A toy robot's left arm is a shell split on y = 0, and this is its front half (-y), silver in colour. The shoulder axis is x, outward from the shoulder point; z is up. A motor-driven hub ends in a 7 mm square from x -9 to 2, with a 2.6 mm cross screw at x -3. The chest has a round opening of radius 20.6, and behind it a groove of radius 23.5 from x -9.35 to -6.6. Stop webs at x -6.4 to -4 end a 120° swing and leave a radius of 24.7 free between them. The forearm starts at x 24.5, z -19.3, bent 50° forward and splayed 22° outward; its screw crosses its axis 28.3 mm further on. The back half's second screw is at x 26.5, z -21.5. The drive slips at 0.28 N m, and a child may pull outward with 50 N. 100,000 a year are needed.

Four jobs meet here: gripping the hub, running in the chest, stopping the swing and carrying the forearm. ABS moulds all four in one piece and takes the silver spray.

The hub's square lies in matching notches in the end wall and a cross rib, and a 7.4 mm screw boss bears on its flat, so the cross screw clamps both halves on it. A flange of radius 23.2, 2.25 mm thick, runs in the chest's groove and takes the 50 N pull. A lug beside it meets the stop web; 0.28 N m at about 22 mm is 13 N.

The arm is a round-ended tube, 29 mm across with 2 mm walls. Since the forearm leaves toward the front, the whole channel that carries it belongs to this half, and no seam runs through the joint. It is 21 mm wide with a 2.4 mm web. The web's 2.9 mm screw hole lies askew to the mould's opening, so it is drilled in a jig.

The part in CadQuery (millimetres):

```python
"""Left upper arm front."""

import math
import cadquery as cq

WALL = 2
RIB_DRAFT = 0.6
BOSS_DRAFT = 0.8
SHELL_SCREW = dict(d=2.6, pilot=2.1, boss=5.4)
HUB_SCREW = dict(SHELL_SCREW, boss=7.4)
ARM_FACE = -9
ARM_COLLAR_R = 20.3
ARM_FLANGE_R = 23.2
ARM_D, ARM_ROOT, ELBOW_AT, ELBOW_BEND, ELBOW_SPLAY, ELBOW_SINK = 29, (7, -3), (24.5, -19.3), 50, 22, 3
ELBOW_SCREW_AT = (26.5, -21.5)
TENON_HALF, TENON_END, TENON_WEB, TENON_SCREW_Z = 10.5, -30.5, 2.4, -25.3
ARM_LUG = (-7.2, -3.2, 4.5, 24.3)
HUB_SCREW_X, HUB_END_X = -3, 2
HUB_SQUARE = 7


def tan(degrees):
    return math.tan(math.radians(degrees))


def rectangle(u0, u1, v0, v1):
    return [(u0, v0), (u1, v0), (u1, v1), (u0, v1)]


def outline(corners, inset):
    """The corners of a closed outline, drawn in by inset."""
    spots = [cq.Vector(u, v) for u, v in corners]
    turn = math.copysign(1, sum(a.cross(b).z for a, b in zip(spots, spots[1:] + spots[:1])))
    drawn = []
    for k, corner in enumerate(spots):
        into = (corner - spots[k - 1]).normalized()
        out = (spots[(k + 1) % len(spots)] - corner).normalized()
        moved = corner + cq.Vector(-into.y - out.y, into.x + out.x) * (turn * inset / (1 + into.dot(out)))
        drawn.append((moved.x, moved.y))
    return drawn


def prism(corners, depth, draft, true_at=0):
    """An outline (x, z) drawn out from the joint toward -y, narrowing by the draft; it has its stated size at the depth true_at."""
    return (
        cq.Workplane("XZ")
        .polyline(outline(corners, -true_at * tan(draft))).close()
        .workplane(offset=depth)
        .polyline(outline(corners, (depth - true_at) * tan(draft))).close()
        .loft(ruled=True)
    )


def sleeve(screw, x, z, top):
    """A boss with a blind hole and a lead-in, from its top into the wall. The hole has draft."""
    bore, outside, depth = screw["pilot"] + 0.05, screw["boss"], 4.5 * screw["d"]
    floor = top - depth
    return (
        cq.Workplane("XY", origin=(x, 0, z))
        .polyline([
            (0, floor),
            (bore / 2 - depth * tan(BOSS_DRAFT), floor),
            (bore / 2, top - 0.5),
            (bore / 2 + 0.3, top),
            (outside / 2, top),
            (outside / 2 + 60 * tan(BOSS_DRAFT), top - 60),
            (0, top - 60),
        ])
        .close()
        .revolve(360, (0, 0, 0), (0, 1, 0))
    )


def capsule(start, end, radius):
    """A rod with round ends."""
    along, slant = end - start, radius * math.sqrt(0.5)
    length = along.Length
    across = cq.Vector(0, 1, 0)
    return (
        cq.Workplane(cq.Plane(origin=start, xDir=across, normal=across.cross(along)))
        .moveTo(0, -radius)
        .threePointArc((slant, -slant), (radius, 0))
        .lineTo(radius, length)
        .threePointArc((slant, length + slant), (0, length + radius))
        .close()
        .revolve(360, (0, 0, 0), (0, 1, 0))
    )


def beyond_face(x, draft):
    """All that lies outside the arm's drafted face at x."""
    return (
        cq.Workplane("XY", origin=(-250, 0, 0))
        .box(500, 1000, 1000)
        .rotate((0, 0, 0), (0, 0, 1), draft)
        .translate((x, 0, 0))
    )


# The forearm in the upper arm's frame
elbow_frame = (
    cq.Location((ELBOW_AT[0], 0, ELBOW_AT[1]))
    * cq.Location((0, 0, 0), (1, 0, 0), -ELBOW_BEND)
    * cq.Location((0, 0, 0), (0, 1, 0), -ELBOW_SPLAY)
    * cq.Location((0, 0, -ELBOW_SINK))
)


def spot(x, y, z):
    """Where a point of the forearm's frame lies."""
    return cq.Vector(*(elbow_frame * cq.Location((x, y, z))).toTuple()[0])


def tenon(half, y, top, end, depth):
    """A drafted block under the elbow, beyond the forearm's plane at y."""
    corners = [spot(u, 0, v) for u, v in ((-half, top), (half, top), (half, end), (-half, end))]
    behind = (
        cq.Workplane("XY")
        .box(1000, 500, 1000, centered=(True, False, True))
        .translate((0, y, 0))
        .val()
        .moved(elbow_frame)
    )
    return prism([(p.x, p.z) for p in corners], depth, 1, true_at=15).intersect(cq.Workplane(obj=behind))


# The channel under the left elbow that the forearm is screwed to: its body, and the room in it
channel = tenon(TENON_HALF, 0, 0, TENON_END, 32)
room = tenon(TENON_HALF - WALL, TENON_WEB, -7, TENON_END - 8, 40)

# x runs along the shoulder's axis
ends = [cq.Vector(x, 0, z) for x, z in (ARM_ROOT, ELBOW_AT)]
back_half = cq.Workplane("XY").box(1000, 500, 1000, centered=(True, False, True))

collar = (
    cq.Workplane("XY")
    .polyline([
        (ARM_FACE, 0),
        (ARM_FACE, ARM_FLANGE_R),
        (-6.75, ARM_FLANGE_R),
        (-6.5, ARM_COLLAR_R),
        (1.5, ARM_COLLAR_R),
        (8.5, 13),
        (8.5, 0),
    ])
    .close()
    .revolve(360, (0, 0, 0), (1, 0, 0))
    .edges().filter(lambda e: abs(e.Center().x - 1.5) < 0.01)
    .fillet(2)
)
lug = prism(rectangle(ARM_LUG[0] + 0.1, ARM_LUG[1], 19, ARM_LUG[3] - 0.4), ARM_LUG[2], 1)
outside = (
    collar
    .union(capsule(*ends, ARM_D / 2))
    .union(lug)
    .cut(back_half)
    .cut(beyond_face(ARM_FACE, RIB_DRAFT))
    .union(channel)
)

hub = (
    cq.Workplane("XY")
    .box(HUB_END_X + 10.3, HUB_SQUARE, HUB_SQUARE + 0.06)
    .translate(((HUB_END_X + 0.3 - 10) / 2, 0, 0))
)
hollow = (
    cq.Workplane("XY")
    .polyline([
        (ARM_FACE, 0),
        (ARM_FACE, ARM_COLLAR_R - WALL),
        (0.7, ARM_COLLAR_R - WALL),
        (6.8, 11.8),
        (6.8, 0),
    ])
    .close()
    .revolve(360, (0, 0, 0), (1, 0, 0))
    .union(capsule(*ends, ARM_D / 2 - WALL))
    .union(room)
    .cut(back_half)
    .cut(beyond_face(ARM_FACE + 2.35, 1))
    .cut(sleeve(HUB_SCREW, HUB_SCREW_X, 0, -HUB_SQUARE / 2))
    .cut(sleeve(SHELL_SCREW, *ELBOW_SCREW_AT, 0))
    .cut(prism(rectangle(HUB_END_X - 1.9, HUB_END_X - 0.5, -6, 6), 60, -RIB_DRAFT))
    .union(hub)
)

# Where the hole through the tenon starts, and which way it runs
start = spot(0, 0, TENON_SCREW_Z)
along = spot(0, 1, TENON_SCREW_Z) - start
screw_hole = cq.Solid.makeCylinder((SHELL_SCREW["d"] + 0.3) / 2, TENON_WEB + 2, start - along, along)

result = outside.cut(hollow).cut(cq.Workplane(obj=screw_hole))
```
